- Job: closes the front of a ball launcher's riser and lets the player see a jam. Players knock against it.
- Datum: middle of the machine at floor level; x sideways, y rearward, z up.
- Window to close: z 206 to 372, with the column open forward of y 62. The column's side walls are at x ±24.3.
- Balls of 40.0 to 40.6 mm rise behind it, centred on y 64; the front of their way is at y 42.
- Fixing points: 2.9 mm tapping screws on both sides, at y 93, z 258 and z 318, into bosses whose faces are at x ±24.7.
- When the feed jams, it pushes the stack with 50 N, and a ball can lean on the cover with about 10 N.
- It comes off with a screwdriver. 3,000 a year.

The cover has to be clear and survive knocks, which acrylic does badly, so it is polycarbonate from a polished cavity, with 2 mm walls.

It is a U that slides over the column from the front. The inside of its front lies at y 42 and continues the ball way. The front corners have a 20 mm inner radius. They stiffen the U against a leaning ball and leave no sharp corner to crack.

The sides reach back past the window. In the middle they run on to y 99, where the four screws hold them, and above and below they are cut away. They open by 0.5° toward the rear, which lets the part off the core and over the column. At top and bottom 0.7 mm stays free in the window at y 62 and 1 mm at the front, since these edges taper by 0.9° to leave the cavity. Slides form the 3.2 mm screw holes, which lie across the direction of opening.

The part in CadQuery (millimetres):

```python
"""Clear cover."""

import math
import cadquery as cq

BALL = 40  # ITTF 40+ ball
CLEAR = 3.2
WAY_HALF = 22
RISER_Y = 64
WINDOW_Z = (206, 372)
DUCT_Y = 93
COVER_SCREWS = [(DUCT_Y, z) for z in (258, 318)]
COVER_WALL, COVER_SEAT = 2, 24.7


def tan(degrees):
    return math.tan(math.radians(degrees))


WAY_FRONT = RISER_Y - WAY_HALF


def cover_section(grow):
    side = lambda y: COVER_SEAT + (y - DUCT_Y) * tan(0.5) + grow
    back, front = DUCT_Y + 8, WAY_FRONT - grow
    corners = [
        (side(back), back),
        (-side(back), back),
        (-side(WAY_FRONT), front),
        (side(WAY_FRONT), front),
        (side(back), back),
    ]
    return cq.Sketch().polygon(corners).vertices("<Y").fillet(BALL / 2 + grow)


COVER_LOW, COVER_HIGH, COVER_EDGE = WINDOW_Z[0] + 0.6, WINDOW_Z[1] - 0.6, RISER_Y + 6
COVER_SIDE = [
    (30, COVER_LOW + 0.6),
    (COVER_EDGE, COVER_LOW),
    (DUCT_Y + 6, COVER_LOW + 30),
    (DUCT_Y + 6, COVER_HIGH - 30),
    (COVER_EDGE, COVER_HIGH),
    (30, COVER_HIGH - 0.6),
]

plan = cq.Workplane("XY", origin=(0, 0, WINDOW_Z[0]))
height = WINDOW_Z[1] - WINDOW_Z[0]
outside = plan.placeSketch(cover_section(COVER_WALL)).extrude(height)
inside = plan.placeSketch(cover_section(0)).extrude(height)
side_view = (
    cq.Workplane("YZ")
    .polyline(COVER_SIDE)
    .close()
    .extrude(30, both=True)
    .edges("|X and >Y")
    .fillet(8)
)
screws = cq.Workplane("YZ").pushPoints(COVER_SCREWS).circle(CLEAR / 2).extrude(30, both=True)

cover = outside.cut(inside).intersect(side_view).cut(screws)

result = cover
```
